- Two of these hold a 24.8 kg power supply in a 19-inch rack; rails carry its weight. 100,000 a year.
- Datum: the case's front plane, its side face and its mid-height (mm).
- Rack: EIA-310, 2U. Overall width 482.6 on a case 432 wide and 87 high. Holes for M6 lie 16.55 out from the case's side, at heights ±22.23 and ±38.1.
- The ear's front is flush with the case's front. Between the posts 450 is clear, screw heads included.
- Case side: four M4 threads, 22 and 38 back, at heights ±28.
- A snap catch of the front cover comes through the case's side 11 to 19 back, 31 high about mid-height, and stands up to 0.1 proud.
- Load: a 200 N pull forwards, which one ear may have to take alone.
- Must come off for use without a rack.

The pull bends the ear about its corner, so thickness is the main choice. I take 2.5 mm DC01 steel. The weakest section is beside the catch's window, where 56 mm of height is left: 200 N x 15.3 mm / (56 x 2.5² / 6) = 52 MPa. A 1.2 mm sheet would see about 240 MPa and could yield.

It is a plain angle, pierced, trimmed and bent in one die, then tumbled and powder-coated. The front leg reaches 25.3 mm, which makes up the rack width. Its slots are 10.5 x 6.6 mm, long sideways to take up spread between the posts, and start 6.3 mm clear of the bend so that they keep their shape.

The side leg runs 46 mm back, enough for the catch's window and both rows of screws. With M4 heads of 3.1 mm, both ears bring the case to 443 mm, inside the 450. The free corners are rounded to 3 mm for the hands that lift the unit.

The model, in CadQuery:

```python
"""Ear. Origin: where its face meets the case's side, at half height."""

import cadquery as cq

W = 432
H = 87
MID = H / 2
CLEAR = {3: 3.4, 4: 4.5}
SIDE_ROWS = (MID - 28, MID + 28)
EAR_SCREWS = [(y, z) for y in (22, 38) for z in SIDE_ROWS]
CATCH_Y, CATCH_H = (11, 19), 31  # slots for the bezel's barbs
RACK_W, RACK_HOLES, RACK_ROWS, RACK_SLOT = 482.6, 465.1, (-38.1, -22.23, 22.23, 38.1), (10.5, 6.6)
EAR_T, EAR_LEG = 2.5, 46

reach = (RACK_W - W) / 2

# A square bend and its two legs
ear = (
    cq.Workplane("XY")
    .moveTo(0, EAR_LEG)
    .lineTo(0, 2 * EAR_T)
    .tangentArcPoint((2 * EAR_T, 0), relative=False)
    .lineTo(reach, 0)
    .lineTo(reach, EAR_T)
    .lineTo(2 * EAR_T, EAR_T)
    .tangentArcPoint((EAR_T, 2 * EAR_T), relative=False)
    .lineTo(EAR_T, EAR_LEG)
    .close()
    .extrude(H / 2, both=True)
    .edges("(|Y and >X) or (|X and >Y)")
    .fillet(3)
)

# Rack slots
ear = (
    ear.copyWorkplane(cq.Workplane("XZ"))
    .pushPoints([((RACK_HOLES - W) / 2, z) for z in RACK_ROWS])
    .slot2D(*RACK_SLOT)
    .cutBlind(-EAR_T)
)

# Screw holes
ear = (
    ear.copyWorkplane(cq.Workplane("YZ"))
    .pushPoints([(y, z - MID) for y, z in EAR_SCREWS])
    .circle(CLEAR[4] / 2)
    .cutBlind(EAR_T)
)

# Catch window
window = cq.Sketch().rect(CATCH_Y[1] - CATCH_Y[0], CATCH_H).vertices().fillet(1)
ear = (
    ear.copyWorkplane(cq.Workplane("YZ"))
    .pushPoints([(sum(CATCH_Y) / 2, 0)])
    .placeSketch(window)
    .cutBlind(EAR_T)
)

result = ear
```
